- The soft cover of a cleaning roller on a pool robot: it wipes the tiles and helps the robot to grip them.
- It sits on a plastic tube 50 across. Measured from the robot's middle plane, the tube runs from 4 to 180 mm, and an end flange of the same diameter goes on to 1.4.
- At 180 mm stands a guide ring 83 across. A second roller begins on the other side of the middle plane and must not be touched.
- Tracks beside the roller touch the floor at a radius of 42 mm from the same axis; the cover has to reach the floor too.
- 50 rpm, driven by the tube, in chlorinated water.
- It is a wear part: the pool's technician changes it without special tools or adhesive.
- 2,000 a year, plus spares.

A wear part that technicians buy again should be simple, so this is a plain length of sponge tube, cut off square.

The outside is cut to 84, the tracks' own diameter. Stretched over the tube it swells to about 86, so the sponge stands 1 mm proud of the tracks and is pressed lightly on the floor. The bore is 47 against a tube of 50. The 6% stretch holds the sleeve by friction and carries the drive, so no glue is needed. With the roller out of the robot, a worn one pulls off along the tube, over the end flange; in place, the guide ring and the second roller block its way.

The wall is 18.5 mm thick as cut and about 18 on the tube, which lets the sponge give over grout lines and small steps.

At 178 mm long it butts against the guide ring and covers the whole tube and 2 mm of the end flange. It stops 2 mm short of the middle plane, so the two rollers do not rub on each other.

The part in CadQuery (millimetres):

```python
"""Roller sleeve, before it is stretched. z runs from its end at the guide ring toward the robot's middle plane."""

import cadquery as cq

ROLLER_D = 84
TUBE_D = 50
TUBE_Y = (4, 180)

SLEEVE_L, SLEEVE_BORE = TUBE_Y[1] - 2, TUBE_D - 3  # stretched over the tube, and pulled off when worn

result = cq.Workplane("XY").circle(ROLLER_D / 2).circle(SLEEVE_BORE / 2).extrude(SLEEVE_L)
```
